Dust must stay out where a ground steel rod leaves a cylinder's front cap.
- Rod: 16.97 mm across, 150 mm strokes at up to 500 mm/s, both ways.
- Seat, measured back from the cap's front face: a 20 mm opening from 0 to 1 mm, then a groove 23 mm across from 1 to 3.2 mm. Behind it the cap's bore is 17.6 mm.
- Pushed in by hand from the front, and held without glue.
- The rod's end fitting comes no nearer than 9 mm ahead of the cap.
- Drag on the rod below 5 N, since it is lost from the cylinder's force.
- IP40, 0 to 50 °C.
- 4,000 pieces a year.

One soft piece has to grip the groove, fold through a 20 mm opening and still press on the rod, so I mould it in TPU. The foot is 23.1 mm across and 2.2 mm thick: it fills the groove and is squeezed by 0.1 mm, which holds it.

Only the lip should touch the rod. The foot's bore is 18 mm, and from there the inside narrows forward to 16.8 mm, 0.17 mm under the rod. The contact is a band only about 0.5 mm long, to keep drag low; I estimate 4 N, still to be tested.

The lip is 0.9 mm thick at its end and its outside tapers away from the 20 mm opening, so it can flex freely. It stands 0.3 mm ahead of the cap. The mould parts at the foot's rear face. The core stands in the front half and carries the lip's end face too, so its joint, which also lets the air out, lies at the lip's outer corner, 0.9 mm from the wiping edge. That keeps flash off the edge. Pins on the foot strip the piece off rearward, and the lip stretches by 7% to pass the core's 18 mm part.

CAD program (build123d, mm):

```python
"""Wiper. Foot and lip are drawn into the groove and the rod that they grip; the lip stands free of the cap.

z = 0 is the foot's rear face, 3.2 mm behind the cap's front face; z runs forward, out of the cap.
"""

from build123d import *

EDGE = 0.3  # length of the lip's straight end; the bore begins to narrow twice this behind the foot's front
ROD_D = 17
CAP_MOUTH_D = 20
CAP_MOUTH_L = 1
WIPER_OD, WIPER_FOOT, WIPER_PROUD, WIPER_LIP, WIPER_BORE = 23, 2.2, 0.3, 0.9, 18  # foot and lip
WIPER_GRIP, WIPER_FOOT_GRIP = 0.2, 0.1  # on the diameters; the lip drags about 4 N


def half_section(points):
    """A closed (radius, z) outline, to be revolved about z."""
    with BuildSketch(Plane.XZ) as section:
        Polygon(*points, align=None)
    return section.sketch


foot, lip, top = (WIPER_OD + WIPER_FOOT_GRIP) / 2, (ROD_D - WIPER_GRIP) / 2, WIPER_FOOT + CAP_MOUTH_L + WIPER_PROUD
with BuildPart() as wiper:
    revolve(half_section([(WIPER_BORE / 2, 0), (foot, 0), (foot, WIPER_FOOT), (CAP_MOUTH_D / 2, WIPER_FOOT), (lip + WIPER_LIP, top),
                          (lip, top), (lip, top - EDGE), (WIPER_BORE / 2, WIPER_FOOT - 2 * EDGE)]), Axis.Z)

result = wiper.part
```
